The outer side of each wheel on a small robot needs a cover that keeps drips and fingers from the bearing and, on driven wheels, holds the magnet that an encoder reads. Four go on each robot, 1,200 a year, and they work from -20 to 50 °C. Heights run outward from the tyre's middle. The hub's face is at 23, with a pilot 88.6 mm across and 1.5 mm high, and three tapped M3 holes on a 52 mm radius. Inside, a bearing boss 40 mm across reaches 29, and the encoder, 28 mm across, reaches 39. The magnet is a disc 6 mm across and 3 mm high, and must turn on the wheel's axis 1.5 mm from the encoder. Nothing may reach beyond 46.5, or the robot grows wider than its 405 mm.

At 1,200 a year, one mould gives the flange, the cone and the magnet's seat in one shot, so I mould the cover in ABS. It carries no wheel load.

The magnet's place sets the height. Its near face is at 40.5, so the roof lies at 43.5 and the outer face at 46.5, right at the limit. A ring 1.3 mm thick centres the magnet and is 2.5 mm deep, so that the magnet stands 0.5 mm out of it. A bore of 89 mm fits over the hub's pilot with 0.2 mm to spare all round and centres the cover.

The sides lean in to a cone, which sheds a scrape along a wall and releases from the mould. The side walls are about 2.5 mm thick and the face 3 mm. Inside corners are rounded by 3 mm, and the foot of the magnet's ring by 1.2 mm. The 2.8 mm flange takes countersunk M3 screws, so no head stands out. Shallow rings decorate the face.

The model, in CadQuery:

```python
"""Wheel cover."""

import cadquery as cq

RIM_W = 46
FLANGE_R = 56.5
WHEEL_SCREW_R = 52
COVER_SCREWS = 3
COVER_TOP, COVER_R, COVER_CONE, COVER_FACE_R = 46.5, 46.5, 38.5, 31.5
COVER_WALL, COVER_FLANGE_T = 2.2, 2.8
COVER_FILLET, COVER_BOSS_FILLET = 3, 1.2  # inside corners, and the root of the magnet's boss
COVER_RINGS = (26.5, 17.5, 11.5, 7.5)
COVER_PILOT_R = 44.5
MAGNET_D, MAGNET_H, MAGNET_Z = 6, 3, 40.5
CLEAR = {3: 3.4, 4: 4.5, 5: 5.5}
COUNTERSINK = {3: 6.72, 4: 8.96}


def turned(profile):
    """Revolves the (r, z) profile about z."""
    return cq.Workplane("XZ").polyline(profile).close().revolve(360, (0, 0, 0), (0, 1, 0))


def countersunk(body, z, radius, count, start, d):
    """Holes for screws to ISO 10642."""
    return (
        body.copyWorkplane(cq.Workplane("XY", origin=(0, 0, z)))
        .polarArray(radius, start, 360, count)
        .cskHole(CLEAR[d], COUNTERSINK[d], 90)
    )


def cover_skin():
    """From the rim over the cone to the middle of the face, with its rings."""
    foot, (a, b, c, d) = RIM_W / 2 + COVER_FLANGE_T, COVER_RINGS
    return [
        (FLANGE_R, RIM_W / 2), (FLANGE_R - 0.1, foot - 0.4), (FLANGE_R - 0.5, foot),
        (COVER_R + 1.5, foot), (COVER_R + 0.4, foot + 1.1), (COVER_R, COVER_CONE), (COVER_FACE_R, COVER_TOP),
        (a, COVER_TOP), (a - 0.3, COVER_TOP - 0.6), (b + 0.3, COVER_TOP - 0.6), (b, COVER_TOP),
        (c, COVER_TOP), (c - 1, COVER_TOP - 1), (d + 1, COVER_TOP - 1), (d, COVER_TOP), (0, COVER_TOP),
    ]


def cover_room():
    """The room in a cover, from the magnet's seat out to the pilot."""
    roof, seat = MAGNET_Z + MAGNET_H, MAGNET_D / 2 + 0.05
    root, corners = (seat + 1.4, roof), [(COVER_FACE_R, roof), (COVER_R - COVER_WALL - 0.2, COVER_CONE - 1.5)]
    points = [
        (0, RIM_W / 2), (0, roof), (seat, roof), (seat, MAGNET_Z + 0.5), (seat + 1.3, MAGNET_Z + 0.5),
        root, *corners, (COVER_PILOT_R, RIM_W / 2), (0, RIM_W / 2),
    ]
    section = cq.Sketch().polygon(points)
    for (r, z), radius in [(corners[0], COVER_FILLET), (corners[1], COVER_FILLET), (root, COVER_BOSS_FILLET)]:
        section = section.reset().vertices(cq.selectors.NearestToPointSelector((r, z, 0))).fillet(radius)
    return cq.Workplane("XZ").placeSketch(section.reset()).revolve(360, (0, 0, 0), (0, 1, 0))


cover = turned(cover_skin() + [(0, RIM_W / 2)]).cut(cover_room())
cover = countersunk(cover, RIM_W / 2 + COVER_FLANGE_T, WHEEL_SCREW_R, COVER_SCREWS, 30, 3)

result = cover
```
